Please design the lid for a service opening in the turning base of a robot arm. Through the opening a fitter reaches the screws that hold the base to its gearbox, and the cables. The lid comes off only for service.

Zero is the middle of the opening, on the machined seat. The opening is round, 112 mm across. The seat is sunk between two low edges 135 mm apart in x, with 14 mm corner radii, and is about 139 mm long in y. It has four M4 threads on a 92 mm square. The next link of the arm sweeps past 15 mm above the seat. The lid carries no load, but dust must stay out, and it will be knocked by tools. The arm is painted and works in a dry hall. Yearly need: 150.

With no load to carry, the lid only has to stay flat between four screws. I take 3 mm 5052 aluminium, laser-cut, tumbled and painted with the arm.

At 132 x 124 mm it drops between the seat's edges with 1.5 mm to spare on each side. It overlaps the opening by 10 mm in x and 6 mm in y, enough land for a film of sealant, so it needs no gasket groove. The 22 mm corners clear the seat's 14 mm radii.

The four holes are 4.5 mm, for M4 button screws. Plate and heads together stand about 5 mm above the seat, a third of the room under the moving link. A moulded or domed lid would need a tool and gain nothing here.

CAD program (CadQuery, mm):

```python
"""Swing hatch."""

import cadquery as cq

CLEAR = {3: 3.4, 4: 4.5, 5: 5.5, 6: 6.6, 8: 9, 10: 11, 12: 13.5, 16: 17.5}  # ISO 273 medium
HATCH_SCREWS = 92
HATCH_T = 3


def make_swing_hatch():
    return (
        cq.Workplane("XY")
        .box(132, 124, HATCH_T, centered=(True, True, False))
        .edges("|Z")
        .fillet(22)
        .cut(
            cq.Workplane("XY")
            .rarray(HATCH_SCREWS, HATCH_SCREWS, 2, 2)
            .circle(CLEAR[4] / 2)
            .extrude(HATCH_T)
        )
    )


result = make_swing_hatch()
```
